The welded base of a 26 t bolt former is also its oil sump, and two upright webs of one design divide it lengthwise into a near, a middle and a far bay. Each web fits between end walls 5,531 mm apart and between a floor and a deck 282.5 mm apart, takes half the machine's weight (128 kN) from a bed rail 203 mm wide on the deck above it, and meets levelling blocks at 1,440 and 4,905 mm from the rear wall. Solid cross ribs stand at 1,580 and 3,760 mm in the near bay and at 3,760 and 4,750 mm in the middle one; forming oil fills the near bay forward of 3,760 mm and the middle bay between its ribs, lubricant fills all the rest, and each must flow across the webs without meeting the other, in 40 webs a year.

The web has to carry the bed and let two oils through in different places. It is one flat piece laser-cut from 19.05 mm S235, painted with the base. Welded to floor and deck, it becomes the web of a deep girder.

Four 120 mm holes do the sorting, at 290, 2,065, 4,290 and 4,590 mm from one end. In the near position the first two lie either side of the rib at 1,580 mm, so both pockets of lubricant open into the middle bay; the other two join the forming oil. Turned end for end, the same plate has three holes behind 3,760 mm and one beyond 4,750 mm, all in lubricant. One drawing therefore serves both places.

The holes start 30 mm above the floor, which leaves plate for the weld. At a hole 162 mm of height remains: even 64 kN of shear gives only 64,000/(162 x 19.05) = 21 N/mm².

The model, in build123d:

```python
"""Base beam, as it stands in the near position. x = 0 is the machine's die face, 4140.47 forward of the rear wall's inner face, where the web begins; z = 0 is the top of the floor."""

from build123d import *

BASE_TOP, BASE_DECK, BASE_FLOOR, BASE_WALL = 300, 12.7, 4.76, 9.53
REAR_X = -4150
FRONT_X = 1400
ADD, CUT = Mode.ADD, Mode.SUBTRACT


def point(axis, along, u=0, v=0):
    """Across X, u and v are y and z; across Y, x and z; across Z, x and y."""
    return {"X": (along, u, v), "Y": (u, along, v), "Z": (u, v, along)}[axis]


def facing(way, x=0, y=0, z=0):
    """A place whose own z points that way."""
    return Location((x, y, z), {"+X": (0, 90, 90), "-X": (0, -90, -90), "+Y": (-90, 0, 180), "-Y": (90, 0, 0), "+Z": (0, 0, 0), "-Z": (180, 0, 0)}[way])


def grid(us, vs):
    return [(u, v) for u in us for v in vs]


def block(xs, ys, zs, mode=ADD):
    with Locations((min(xs), min(ys), min(zs))):
        Box(*(abs(s[1] - s[0]) for s in (xs, ys, zs)), align=Align.MIN, mode=mode)


def boss(axis, a, b, d, *at, mode=ADD):
    with Locations(*[facing("+" + axis, *point(axis, (a + b) / 2, *p)) for p in at or [(0, 0)]]):
        Cylinder(d / 2, abs(b - a), mode=mode)


def bore(axis, a, b, d, *at):
    boss(axis, a, b, d, *at, mode=CUT)


BASE_INSIDE = BASE_TOP - BASE_DECK - BASE_FLOOR
BASE_BEAM = 19.05  # two, under the bed's sole bars, part the base into three equal bays
BEAM_HOLES = (-3850, -2075, 150, 450)

with BuildPart() as beam:
    block((REAR_X + BASE_WALL, FRONT_X - BASE_WALL), (0, BASE_BEAM), (0, BASE_INSIDE))
    bore("Y", 0, BASE_BEAM, 120, *grid(BEAM_HOLES, [90]))  # the far beam is turned end for end, so that each oil runs through on its own side of the bulkheads

result = beam.part
```
